One folding blade of a two-blade propeller, 24 × 8 inch (610 mm), turning clockwise seen from above.

- Datum: the blade's pivot, 27 mm from the shaft.
- The root holds a knurled bronze bush, 15 mm outside and 10 mm long. It sits between washers 10 mm apart and 22 mm across.
- Stop corners stand 14.2 mm inboard of the pivot and 13 mm to each side. They must stop the folded blade at 95° either way.
- Duty: about 21 N of lift at 3,900 rpm in hover, 45 N at 5,600 rpm.
- The pull on the pivot must stay within 2 kN.
- Sun, spray and grit, 0 to 40 °C. Broken blades are replaced by the dealer.
- 1,800 a year, plus spares.

A twisted blade at 1,800 a year pays for a mould, and spares then cost little. I use nylon with 30% glass and mould the bush in.

The root is a 26 mm eye, 10 mm thick, whose straight flanks meet the stop corners at 95°. Beside the bush 11 × 10 mm of plastic carries 2 kN, a mean of 18 MPa. The peak will be higher, and lift adds bending in the shank, so the blade needs a spin test.

A solid 10 mm shank would sink and cool slowly, so a pocket cores it out from below to half its depth. It leaves about 3.5 mm of wall at the sides and 2.5 mm round the bush, with 2° of draft and 8 mm radii at its outer end.

The blade angle falls from 19° near the root to 6.5° at the tip, which follows the 8 inch pitch over the outer blade. The plan width peaks at 51 mm. Thickness drops to 1.2 mm at the tip to save pull, and the trailing edge stays about 0.9 mm thick so that it fills.

The 2 kN limit on the pivot sets the thickness of the outer blade. At 5,600 rpm (586 rad/s) the plastic, with 0.00532 kg·m about the shaft, pulls 1.83 kN and the bush, with 0.00033 kg·m, adds 0.11 kN: about 1.94 kN in all. With each section from 95 mm outward 0.4 mm thicker, the plastic alone would pull 2.0 kN and the pivot would take 2.1 kN, 0.1 kN too much. The thinner blade bends and twists more easily, so the spin test must also measure its lift. The anticlockwise blade, its mirror image, needs the same sections.

The model, in FreeCAD:

```python
"""Blade CW."""

import FreeCAD as App
import Part
from FreeCAD import Vector
from math import radians, sqrt, tan

PROP_D = 610
PIVOT_X = 27
EYE_R = 13
ROOT_T = 10
EYE_BUSH_D = 15
POCKET_SPAN, POCKET_WALL, POCKET_R, POCKET_DRAFT = (2, 28), (2.5, 3.5), 1, 2  # cores the shank out from below; walls to bush and side
POCKET_SWEEP_R = 8  # leads the blade's pull and lift into the side walls without a notch
BLADE_ROWS = [  # from the pivot, leading edge, trailing edge, pitch angle, thickness, nose land, tail land; arch over the chord
    (16, EYE_R, -EYE_R, 0, ROOT_T, ROOT_T, ROOT_T, 0),
    (28, 13.2, -17, 7, 6.2, 4.8, 4.2, 0),
    (43, 14, -27, 15, 4.8, 2.2, 1.4, 0),
    (62, 15.5, -35, 19, 4.4, 1.5, 1.0, 0.3),
    (95, 17, -34, 15.5, 3.7, 1.4, 0.9, 0.6),  # from here outward the thickness keeps the pull on the pivot within 2 kN
    (134, 17.5, -29.5, 12, 3.3, 1.3, 0.9, 0.6),
    (174, 17, -24.5, 9.5, 2.8, 1.2, 0.9, 0.5),
    (214, 14.5, -19, 8, 2.3, 1.1, 0.9, 0.4),
    (232, 12.7, -17, 7.5, 2.1, 1.1, 0.9, 0.4),
    (249, 10.5, -14.5, 7, 1.8, 1.0, 0.9, 0.3),
    (265, 7.5, -11.8, 6.7, 1.5, 1.0, 0.9, 0.2),
    (PROP_D / 2 - PIVOT_X, 4, -9, 6.5, 1.2, 1.0, 0.9, 0.2),
]
AIRFOIL = [(0, 0), (0.08, 0.55), (0.3, 1), (0.6, 0.76), (0.82, 0.39), (1, 0)]  # share of chord, share of camber


def spline(points):
    curve = Part.BSplineCurve()
    curve.interpolate(points)
    return curve.toShape()


def blade_section(row, hand):
    """One airfoil; hand is 1 for an anticlockwise blade and -1 for a clockwise one."""
    x, lead, trail, pitch, thick, nose, tail, arch = row
    upper, lower = [], []
    for share, camber in AIRFOIL:
        y, land = lead + (trail - lead) * share, nose + (tail - nose) * share
        chord_z = y * tan(radians(pitch)) + 4 * arch * share * (1 - share)
        belly = camber * (thick - nose + 0.3 * (nose - tail))
        upper.append(Vector(x, hand * y, chord_z + land / 2 + 0.85 * belly))
        lower.append(Vector(x, hand * y, chord_z - land / 2 - 0.15 * belly))
    return Part.Wire([
        spline(upper),
        Part.LineSegment(upper[-1], lower[-1]).toShape(),
        spline(lower[::-1]),
        Part.LineSegment(lower[0], upper[0]).toShape(),
    ])


def arc_middle(centre, start, end, radius):
    return centre + ((start - centre) + (end - centre)).normalize() * radius


def pocket_outline(grow):
    """Outline of the pocket in XY, widened by grow on all sides."""
    half = EYE_R - POCKET_WALL[1]
    bush_r = EYE_BUSH_D / 2 + POCKET_WALL[0]
    near = Vector(POCKET_SPAN[0] + POCKET_SWEEP_R, half - POCKET_SWEEP_R, 0)
    far = Vector(POCKET_SPAN[1] - POCKET_SWEEP_R, half - POCKET_SWEEP_R, 0)

    # centre of the small corner arc, tangent to the bush wall and the sweep
    dist = near.Length
    along = ((bush_r + POCKET_R) ** 2 - (POCKET_SWEEP_R - POCKET_R) ** 2 + dist ** 2) / (2 * dist)
    across = sqrt((bush_r + POCKET_R) ** 2 - along ** 2)
    corner = near * (along / dist) + Vector(-near.y, near.x, 0) * (across / dist)

    bush_r -= grow
    sweep_r = POCKET_SWEEP_R + grow
    a = corner * (bush_r / corner.Length)
    b = near + (corner - near).normalize() * sweep_r
    c = near + Vector(0, sweep_r, 0)
    d = far + Vector(0, sweep_r, 0)
    e = far + Vector(sweep_r, 0, 0)
    ab = arc_middle(corner, a, b, POCKET_R + grow)
    bc = arc_middle(near, b, c, sweep_r)
    de = arc_middle(far, d, e, sweep_r)
    a2, ab2, b2, bc2, c2, d2, de2, e2 = [Vector(p.x, -p.y, 0) for p in (a, ab, b, bc, c, d, de, e)]
    curves = [
        Part.Arc(a, ab, b),
        Part.Arc(b, bc, c),
        Part.LineSegment(c, d),
        Part.Arc(d, de, e),
        Part.LineSegment(e, e2),
        Part.Arc(e2, de2, d2),
        Part.LineSegment(d2, c2),
        Part.Arc(c2, bc2, b2),
        Part.Arc(b2, ab2, a2),
        Part.Arc(a2, Vector(bush_r, 0, 0), a),
    ]
    return Part.Wire([curve.toShape() for curve in curves])


def shank_pocket():
    top = pocket_outline(0)
    bottom = pocket_outline(ROOT_T * tan(radians(POCKET_DRAFT)))
    bottom.translate(Vector(0, 0, -ROOT_T))
    pocket = Part.makeLoft([top, bottom], True, True)
    rim = [e for e in pocket.Edges if all(abs(v.Z) < 1e-4 for v in e.Vertexes)]
    return pocket.makeFillet(POCKET_R / 2, rim)


def blade(hand):
    eye = Part.makeCylinder(EYE_R, ROOT_T, Vector(0, 0, -ROOT_T / 2))
    root = Part.makeBox(BLADE_ROWS[0][0], 2 * EYE_R, ROOT_T, Vector(0, -EYE_R, -ROOT_T / 2))
    bore = Part.makeCylinder(EYE_BUSH_D / 2, ROOT_T + 2, Vector(0, 0, -ROOT_T / 2 - 1))
    part = eye.fuse(root).removeSplitter().cut(bore)
    airfoil = Part.makeLoft([blade_section(row, hand) for row in BLADE_ROWS], True, False, False, 8)
    part = part.fuse(airfoil).removeSplitter()
    return part.cut(shank_pocket())


result = blade(-1)
Part.show(result)
```
